Please design the right half of a survey drone's body, 500 a year. Datum: nose tip, centre plane, ground; y aft, z up.

- Left half: meets it on the centre plane, with tapered sockets 7.1 mm wide and 9.5 deep at (y, z) 120, 47; 370, 17; 660, 17; 714, 84.
- Nose: joins at y = 80, 132 x 106 mm.
- Wing stub: 100 mm off centre, chord 390 from y = 280.
- Carbon sleeves: 14 mm at 492, 68.5; 10 mm at 395, 72.
- Plywood, 3 mm: level floor, underside z = 24, y 398 to 638; battery tray, underside from 138, 61 to 353, 42.
- Firewall: 70 x 60 x 4, front face y = 724, centre z = 54.
- Camera tube: 54 mm, down through the belly at y = 442.5.
- Canopy: on a deck falling 5° aft from 125, 141.5, held by magnets near its rear.
- Keel: glued under the belly, y 112 to 410; its 1.2 mm tang rises 5 mm into the seam between the halves, y 178 to 290. The launch bungee pulls it forward with 141 N.

Loads: 28 N forward on the firewall, 35 N from the battery. It lands on its belly.

The half has to locate sleeves, plywood sheets and firewall without brackets, and be light. Moulded bead foam does both: one core forms the bays, grooves and seats, drawn square to the centre plane.

Side and belly walls are mostly 7 to 8 mm. The plywood is keyed 4 mm into them, in grooves with 0.4 mm of play. Beyond a 2 mm land the tray and floor grooves flare by 25°, so the sheets find their way in as the halves close. At the firewall only the rear flank flares; the front one stays flat, because the thrust bears on it.

Four pegs, 7 mm wide and 9 long with a 10° taper, fit the left half's sockets. They are longer than the tray and floor grooves are deep, so they engage before those sheets do. Bosses back them inside.

Under the deck's rear a cross beam, 28 wide and 22 deep, takes the magnets' pull when the canopy is lifted. A slot in the shoulder lets air through.

The part in FreeCAD (millimetres):

```python
"""Right pod half."""

import FreeCAD as App
import Part
from FreeCAD import Vector
from math import acos, copysign, cos, pi, radians, sin, sqrt, tan

DRAFT = 2
CORE_DRAFT = 1
EDGE = 3.2  # every trailing edge is thick enough for the beads to fill
GLUE = 0.05  # bond line
SEAM = 0.6  # open joint round a cover
CUT_PLAY = 0.3  # across a laser-cut, printed or drilled seat
ROOT_X, JOINT_X, CREASE_X, TIP_X = 100, 205, 410, 975
WING_ROWS = [  # x, leading edge y, chord, leading edge z, incidence, thickness
    (ROOT_X, 280, 390, 72, 0.9, 42),
    (120, 298, 358, 73, 0.7, 37),
    (150, 310, 336, 74, 0.5, 35),
    (JOINT_X, 330, 310, 73, 0.5, 33),
    (300, 364, 284, 65, -0.9, 29),
    (CREASE_X, 403, 262, 57, -2.0, 26),
    (450, 417, 256, 56, -2.3, 25),
    (660, 491, 227, 58, -3.0, 22),
    (870, 565, 197, 62, -3.4, 18),
    (915, 586, 186, 65, -3.4, 16),
    (945, 625, 152, 69, -3.4, 13),
    (965, 684, 96, 72, -3.4, 8),
    (TIP_X, 736, 42, 75, -3.4, 3),
]
FOIL_POINTS = 41
CAMBER, REFLEX_FROM = 1.8, 0.75  # of the section
JOINERS = {"main": (492, 68.5, 12, 390), "front": (395, 72, 8, 280)}  # y, z, diameter, x of the socket's end
TUBE_WALL = 1
PLY = 3
STUB_CELLS = [  # corners y, z at the wing joint, and the sweep of the front wall
    ([(346, 70), (385, 67), (385, 89), (346, 81)], 18),
    ([(405, 65), (480, 65), (480, 83), (405, 86)], 0),
    ([(504, 64), (565, 67), (565, 74), (504, 81)], 0),
]
NOSE_Y, TAIL_Y, POD_END = 80, 738, 790  # the skin is drawn on to a point behind the tail
THRUST_Z = 54
POD_ROWS = [  # y, half width, belly z, widest z, crown z, fullness above and below
    (0, 0, 95, 95, 95, 2, 2),
    (20, 34, 66, 96, 123, 2, 2),
    (NOSE_Y, 66, 43, 99, 149, 2, 1.9),
    (130, 75, 36, 97, 153, 2.4, 1.8),
    (220, 83, 25, 86, 147, 2.4, 1.8),
    (330, 87, 12, 76, 137, 2.3, 1.9),
    (440, 86, 2, 70, 127, 2.3, 2.1),
    (530, 81, 0, 66, 120, 2.4, 2.4),
    (640, 63, 6, 62, 108, 2.5, 2.6),
    (TAIL_Y, 38, 20, THRUST_Z, 88, 2.7, 2.7),
    (POD_END, 0, THRUST_Z, THRUST_Z, THRUST_Z, 2.4, 2.4),
]
POD_RINGS = 15
FAIRING_REACH, FAIRING_SLOPE = 0.6, 0.3  # how far and how steeply the wing root runs out into the pod
ROOM_ROWS = [  # the bays inside the pod, as POD_ROWS
    (70, 55, 54, 99, 136, 2.2, 1.9),
    (130, 67, 44, 97, 134, 3.2, 1.8),
    (220, 76, 33, 86, 126, 3.4, 1.8),
    (330, 80, 20, 76, 117, 3.3, 1.9),
    (440, 79, 10, 70, 107, 3.3, 2.1),
    (530, 74, 8, 66, 99, 3.4, 2.4),
    (640, 56, 14, 62, 89, 3.4, 2.6),
    (745, 26, 29, THRUST_Z, 78, 3, 2.8),
]
POD_PEGS = [(120, 47), (370, 17), (660, 17), (714, 84)]  # y, z; they engage before the plywood meets its grooves
PEG_D, PEG_L, PEG_TAPER, PEG_BOSS = 7, 9, 10, (14, 13)
INLET = (300, 114, 16, 14)  # y, z, length, height of the slot in each shoulder
DECK_Y, DECK_Z, DECK_PITCH = 125, 141.5, 5
CANOPY_ROWS = [  # y, half width at the rim, height, depth of the section's centre, fullness
    (-30, 48, 7, 45, 2.2),
    (0, 53, 14, 40, 2),
    (30, 55, 21, 35, 1.9),
    (100, 56, 35, 25, 2.1),
    (200, 58, 49, 16, 2.6),
    (320, 60, 58, 12, 3),
    (380, 60, 57, 12, 3),
    (440, 57, 47, 12, 2.8),
    (500, 49, 26, 16, 2.5),
    (558, 40, 8, 30, 2.4),
]
CANOPY_FRONT, CANOPY_REAR, CANOPY_SAGS, CANOPY_REACH = -21, 552, (37, 14), 68  # the ends are arcs
HATCH = [(0, -8), (30, -2), (47, 40), (47, 430), (39, 506), (0, 508)]  # half of the opening
TONGUE_W = 30
TONGUE_L = 8
TONGUE_T = 3
TONGUE_SLOT_L, TONGUE_END_PLAY = 27, 1  # the slot ends where its roof is still thick enough for the beads to fill
FINGER_HOLE, FINGER_LIP = 30, 12  # clear behind the canopy, where air leaves too, and under its edge
RAMP_ANGLE, RAMP_H = 32, 4  # the canopy's rear edge is chamfered below this height and the recess above it
MAGNETS_Y, MAGNET_D, MAGNET_H = (517, 531), 10, 3
BEAM_W, BEAM_H = 28, 22  # cross beam under the deck, which takes the magnets' pull as the canopy is lifted
TANG_Y = (178, 290)
TANG_T = 1.2
TANG_H = 5
GROOVE, GROOVE_LAND, GROOVE_FLARE, GROOVE_PLAY = 4, 2, 25, 0.4  # plywood is keyed so deep into the foam; beyond the land the mouth opens
TRAY_Y, TRAY_Z = (20, 236), -79  # in the frame of the deck
FLOOR_Y, FLOOR_Z = (398, 638), 24
CAMERA_Y = 442.5
TUNNEL_D = 54
LEFT = Vector(1, 0, 0)
FIREWALL = (70, 60, 4)
FIREWALL_Y = 724
FIREWALL_R = 20


def faired(rows, at):
    """The row at a station, on smooth curves through the given rows that never overshoot them."""
    steps = [b[0] - a[0] for a, b in zip(rows, rows[1:])]
    rates = [[(v - u) / h for u, v in zip(a, b)] for a, b, h in zip(rows, rows[1:], steps)]
    inner = ([2 * p * q / (p + q) if p * q > 0 else 0 for p, q in zip(a, b)] for a, b in zip(rates, rates[1:]))
    slopes = [rates[0], *inner, rates[-1]]
    k = sum(row[0] <= at for row in rows[1:-1])
    h = steps[k]
    t = (at - rows[k][0]) / h
    return [
        (1 - t) ** 2 * ((1 + 2 * t) * a + t * h * p) + t * t * ((3 - 2 * t) * b + (t - 1) * h * q)
        for a, b, p, q in zip(rows[k], rows[k + 1], slopes[k], slopes[k + 1])
    ][1:]


def slope(angle):
    return tan(radians(angle))


def foil_half(c):
    """Half thickness of a NACA four-digit section of unit thickness, at the share c of its chord."""
    return 5 * (0.2969 * sqrt(c) - 0.126 * c - 0.3516 * c**2 + 0.2843 * c**3 - 0.1036 * c**4)


def round_foil(count=FOIL_POINTS):
    """Chord shares and sides from the trailing edge over the top to the nose, and back beneath."""
    turns = [2 * pi * (k + 0.5) / count for k in range(count)]
    return [((1 + cos(t)) / (1 + cos(turns[0])), copysign(1, pi - t)) for t in turns]


def wing_point(x, c, side):
    """On the upper (1) or lower (-1) surface, or on the chord (0)."""
    lead, chord, height, incidence, thick = faired(WING_ROWS, x)
    z = height - c * chord * slope(incidence)
    if side:
        z += thick * foil_half(c) * (side + CAMBER * sqrt(c) * (1 - c) * (REFLEX_FROM - c)) + side * c * EDGE / 2
    return Vector(x, lead + c * chord, z)


def pod_row(y):
    """Faired over an angle rather than over y, which closes both ends round."""
    return faired([(acos(1 - 2 * row[0] / POD_END), *row[1:]) for row in POD_ROWS], acos(1 - 2 * y / POD_END))


def oval_x(row, z):
    """Half width of a pod section at a height."""
    half, belly, mid, crown, above, below = row
    high, power = (crown - mid, above) if z > mid else (mid - belly, below)
    return half * max(1 - abs((z - mid) / high) ** power, 0) ** (1 / power)


def closed_spline(points):
    curve = Part.BSplineCurve()
    curve.interpolate(Points=points, PeriodicFlag=True, Parameters=[float(k) for k in range(len(points) + 1)])
    return Part.Wire([curve.toShape()])


def closed_polygon(points):
    corner_points = [Vector(*point) for point in points]
    return Part.makePolygon(corner_points + corner_points[:1])


def oval(y, row):
    """A section of the bays across y."""
    half, belly, mid, crown, above, below = row
    points = []
    for k in range(32):
        u, v = cos((k - 3) * pi / 16), sin((k - 3) * pi / 16)
        high, power = (crown - mid, above) if v > 0 else (mid - belly, below)
        size = (abs(u) ** power + abs(v) ** power) ** (1 / power)
        points.append(Vector(half * u / size, y, mid + high * v / size))
    return closed_spline(points)


def pod_ring(s):
    """A ring of the pod's left side: the wing's root section at s = 0, the centre line at s = 1."""
    spread = 1 - cos(pi * s / 2) ** 2.1 * (1 - FAIRING_SLOPE * s)
    fairing = max(1 - s / FAIRING_REACH, 0) ** 3
    points = []
    for c, side in round_foil():
        root = wing_point(ROOT_X, c, side)
        far = c * (POD_END - 1)
        _, belly, _, crown, *_ = pod_row(far)
        y, z = root.y + (far - root.y) * spread, root.z + ((crown if side > 0 else belly) - root.z) * spread
        x = oval_x(pod_row(y), z) + (ROOT_X - oval_x(pod_row(root.y), root.z)) * fairing if s < 1 else 0
        points.append(Vector(x, y, z))
    return points


def spaced(first, last, count):
    return [first + (last - first) * k / (count - 1) for k in range(count)]


def corners(x, y, width, length):
    return [(x + i * width / 2, y + j * length / 2) for i, j in ((-1, -1), (1, -1), (1, 1), (-1, 1))]


def grown(outline, by):
    """An anticlockwise polygon with each side moved outward."""
    moved = []
    for before, here, after in zip(outline[-1:] + outline, outline, outline[1:] + outline):
        a, b = (Vector(q[1] - p[1], p[0] - q[0], 0).normalize() for p, q in ((before, here), (here, after)))
        corner = Vector(here[0], here[1], 0) + (a + b) * (by / (1 + a.dot(b)))
        moved.append((corner.x, corner.y))
    return moved


def pocket(outline, floor, mouth, draft=DRAFT):
    """A drafted prism: the outline at the height of its floor, wider at its mouth."""
    levels = ((outline, floor), (grown(outline, abs(mouth - floor) * slope(draft)), mouth))
    return Part.makeLoft([closed_polygon([(x, y, z) for x, y in ring]) for ring, z in levels], True, True)


def rounded_rectangle(width, height, radius, z):
    x, y = width / 2, height / 2
    r, k = radius, radius * (1 - sqrt(0.5))
    ends = [(r - x, -y), (x - r, -y), (x, r - y), (x, y - r), (x - r, y), (r - x, y), (-x, y - r), (-x, r - y)]
    middles = [(x - k, k - y), (x - k, y - k), (k - x, y - k), (k - x, k - y)]
    edges = []
    for n, middle in enumerate(middles):
        a, b, c = (Vector(*ends[i % 8], z) for i in (2 * n, 2 * n + 1, 2 * n + 2))
        edges += [Part.LineSegment(a, b).toShape(), Part.Arc(b, Vector(*middle, z), c).toShape()]
    return Part.Wire(edges)


ALONG_X = App.Placement(Vector(0, 0, 0), App.Rotation(Vector(1, 1, 1), 120))  # x to y, y to z, z to x
ALONG_Y = App.Placement(Vector(0, 0, 0), App.Rotation(Vector(1, 0, 0), -90))
DECK = App.Placement(Vector(0, DECK_Y, DECK_Z), App.Rotation(Vector(1, 0, 0), -DECK_PITCH))
BULKHEAD = App.Placement(Vector(0, FIREWALL_Y, THRUST_Z), App.Rotation()) * ALONG_Y
TRAY = DECK * App.Placement(Vector(0, 0, TRAY_Z), App.Rotation())
FLOOR = App.Placement(Vector(0, 0, FLOOR_Z), App.Rotation())


def stub_cells(inner=55):
    """Three cable ways that run from inside the pod out through the left stub."""
    cells, run = [], JOINT_X - inner
    for outline, sweep in STUB_CELLS:
        wide = [(y - run * slope(sweep) * (k in (0, 3)), z) for k, (y, z) in enumerate(grown(outline, run * slope(CORE_DRAFT)))]
        rings = [closed_polygon([(x, y, z) for y, z in ring]) for ring, x in ((wide, inner), (outline, JOINT_X))]
        cells.append(Part.makeLoft(rings, True, True))
    return cells


def sleeve_bores():
    return [Part.makeCylinder((d + CUT_PLAY) / 2 + TUBE_WALL, JOINT_X + 5, Vector(-5, y, z), LEFT) for y, z, d, _ in JOINERS.values()]


def pod_length():
    """The pod between its nose ring and its tail, both ends drafted from the centre plane."""
    lean = 2 * ROOT_X * slope(CORE_DRAFT)
    half = [(2 * ROOT_X, NOSE_Y + lean), (2 * ROOT_X, TAIL_Y - lean)]
    outline = [(0, NOSE_Y), *half, (0, TAIL_Y), *[(-x, y) for x, y in half[::-1]]]
    return Part.Face(closed_polygon([(x, y, -20) for x, y in outline])).extrude(Vector(0, 0, 200))


def pod_skin():
    skin = Part.makeLoft([closed_spline(pod_ring(s)) for s in spaced(0, 1, POD_RINGS)], True, False, False, 8)
    return skin.common(pod_length())


def canopy_plan(play):
    front, rear, x = CANOPY_FRONT - play, CANOPY_REAR + play, CANOPY_REACH + play
    a, b = Vector(-x, front + CANOPY_SAGS[0], 0), Vector(x, front + CANOPY_SAGS[0], 0)
    c, d = Vector(x, rear - CANOPY_SAGS[1], 0), Vector(-x, rear - CANOPY_SAGS[1], 0)
    nose = Part.Arc(a, Vector(0, front, 0), b)
    tail = Part.Arc(c, Vector(0, rear, 0), d)
    sides = Part.LineSegment(b, c), Part.LineSegment(d, a)
    return Part.Face(Part.Wire([curve.toShape() for curve in (nose, sides[0], tail, sides[1])]))


def keyed_outline(frame, span):
    """The outline of a tray on that frame which reaches into both walls of the pod."""
    half = []
    for y in spaced(*span, 6):
        point = frame.multVec(Vector(0, y, PLY / 2))
        half.append((round(oval_x(faired(ROOM_ROWS, point.y), point.z) + GROOVE), y))
    return half + [(-x, y) for x, y in half[::-1]]


def groove_mouth(outline):
    """The lead-in above and below a tray's grooves."""
    flare, top = 2 * GROOVE * slope(GROOVE_FLARE), PLY + GROOVE_PLAY
    levels = ((2 * GROOVE, -flare), (0, 0), (0, top), (2 * GROOVE, top + flare))
    return Part.makeLoft([closed_polygon([(x - copysign(GROOVE_LAND + back, x), y, z) for x, y in outline]) for back, z in levels], True, True)


def canopy_ramp(play, low, high, reach):
    """Between two heights, all that lies so far behind (+) or ahead (-) of the slope which guides the canopy's rear edge home."""
    rings = []
    for z in (low, high):
        rear, x = CANOPY_REAR + play + (z - RAMP_H) * slope(RAMP_ANGLE), CANOPY_REACH + play
        a, b, c = Vector(x, rear - CANOPY_SAGS[1], z), Vector(0, rear, z), Vector(-x, rear - CANOPY_SAGS[1], z)
        sides = Part.makePolygon([c, Vector(-x, CANOPY_REAR + reach, z), Vector(x, CANOPY_REAR + reach, z), a])
        rings.append(Part.Wire([Part.Arc(a, b, c).toShape(), *sides.Edges]))
    return Part.makeLoft(rings, True, True)


def seam_cones(d, length):
    """At each peg of the pod's seam, a cone toward the left."""
    return [Part.makeCone(d / 2 + slope(PEG_TAPER), d / 2 - length * slope(PEG_TAPER), length + 1, Vector(-1, y, z), LEFT) for y, z in POD_PEGS]


def keel_tang():
    top = [(y, pod_row(y)[1] + TANG_H) for y in TANG_Y]
    return [(TANG_Y[0], 20), (TANG_Y[1], 10), *top[::-1]]


def hatch_room():
    hatch = canopy_plan(SEAM).translated(Vector(0, 0, -2)).extrude(Vector(0, 0, 30))
    rise = App.Placement(Vector(CANOPY_ROWS[5][1], 0, 0), App.Rotation(Vector(0, 1, 0), -CORE_DRAFT))  # the deck rises outward, for draft
    hatch = hatch.cut(Part.makeBox(300, 1200, 10, Vector(-150, -600, -10)).transformed(rise.toMatrix()))
    outline = HATCH + [(-x, y) for x, y in HATCH[-2:0:-1]]
    opening = Part.Face(closed_polygon([(x, y, -25) for x, y in outline])).extrude(Vector(0, 0, 30))
    slot_y = CANOPY_FRONT - TONGUE_L - TONGUE_END_PLAY
    slot = Part.makeBox(TONGUE_W + 1, TONGUE_SLOT_L, TONGUE_T + 3.4, Vector(-(TONGUE_W + 1) / 2, slot_y, -TONGUE_T - 0.3))
    magnets = [Part.makeCylinder(MAGNET_D / 2 + GLUE, 2 * MAGNET_H, Vector(0, y, -MAGNET_H)) for y in MAGNETS_Y]
    return hatch.fuse([opening, slot, *magnets])


def plywood_seats():
    seats = []
    for frame, span in ((TRAY, TRAY_Y), (FLOOR, FLOOR_Y)):
        outline = grown(keyed_outline(frame, span), GROOVE_PLAY)
        tray = Part.Face(closed_polygon([(x, y, 0) for x, y in outline])).extrude(Vector(0, 0, PLY + GROOVE_PLAY))
        seats += [room.transformed(frame.toMatrix()) for room in (tray, groove_mouth(outline))]

    width, height, thick = (size + GROOVE_PLAY for size in FIREWALL)
    firewall = Part.Face(rounded_rectangle(width, height, FIREWALL_R, 0)).extrude(Vector(0, 0, thick))
    # the thrust bears on the front flank, so only the rear one opens
    width, height = (size - GROOVE_LAND for size in FIREWALL[:2])
    inset = GROOVE_LAND * slope(90 - GROOVE_FLARE)
    flank = Part.makeLoft(
        [
            rounded_rectangle(width, height, FIREWALL_R, thick),
            rounded_rectangle(width - 2 * inset, height - 2 * inset, FIREWALL_R - inset, thick + GROOVE_LAND),
        ],
        True,
        True,
    )
    seats += [room.transformed(BULKHEAD.toMatrix()) for room in (firewall, flank)]

    seats.append(Part.makeCylinder(TUNNEL_D / 2 + 0.5, 26, Vector(0, CAMERA_Y, -5)))
    half = TANG_T / 2 + 2 * GLUE
    seats.append(Part.Face(closed_polygon([(-half, y, z) for y, z in grown(keel_tang(), 0.3)])).extrude(Vector(2 * half, 0, 0)))
    return seats[0].fuse(seats[1:]).Solids


def pod_rooms():
    """All that the core forms in a pod half: bays, hatch, cable ways, grooves and seats."""
    beam = pocket(corners(sum(MAGNETS_Y) / 2, -BEAM_H / 2, BEAM_W, BEAM_H), -1, ROOT_X, CORE_DRAFT).transformed((DECK * ALONG_X).toMatrix())
    bays = Part.makeLoft([oval(y, faired(ROOM_ROWS, y)) for y in spaced(ROOM_ROWS[0][0], ROOM_ROWS[-1][0], 16)], True, False, False, 8)
    bays = bays.cut([*seam_cones(*PEG_BOSS), beam])
    inlet = pocket(corners(*INLET), ROOT_X - 5, 20, CORE_DRAFT).transformed(ALONG_X.toMatrix())
    finger = pocket(corners(CANOPY_REAR + (FINGER_HOLE - FINGER_LIP) / 2, 0, FINGER_HOLE + FINGER_LIP, 30), FINGER_HOLE / 2, -5)
    finger = finger.transformed(ALONG_X.toMatrix())
    on_deck = [room.transformed(DECK.toMatrix()) for room in (hatch_room(), canopy_ramp(SEAM, 2, 14, -30), finger)]
    return [*bays.Solids, *on_deck, *plywood_seats(), inlet, *stub_cells(), *sleeve_bores()]


def pod_half():
    return pod_skin().cut(pod_rooms())


pod = pod_half().mirror(Vector(0, 0, 0), Vector(1, 0, 0))
pod = pod.fuse(seam_cones(PEG_D, PEG_L))

result = pod
Part.show(result)
```
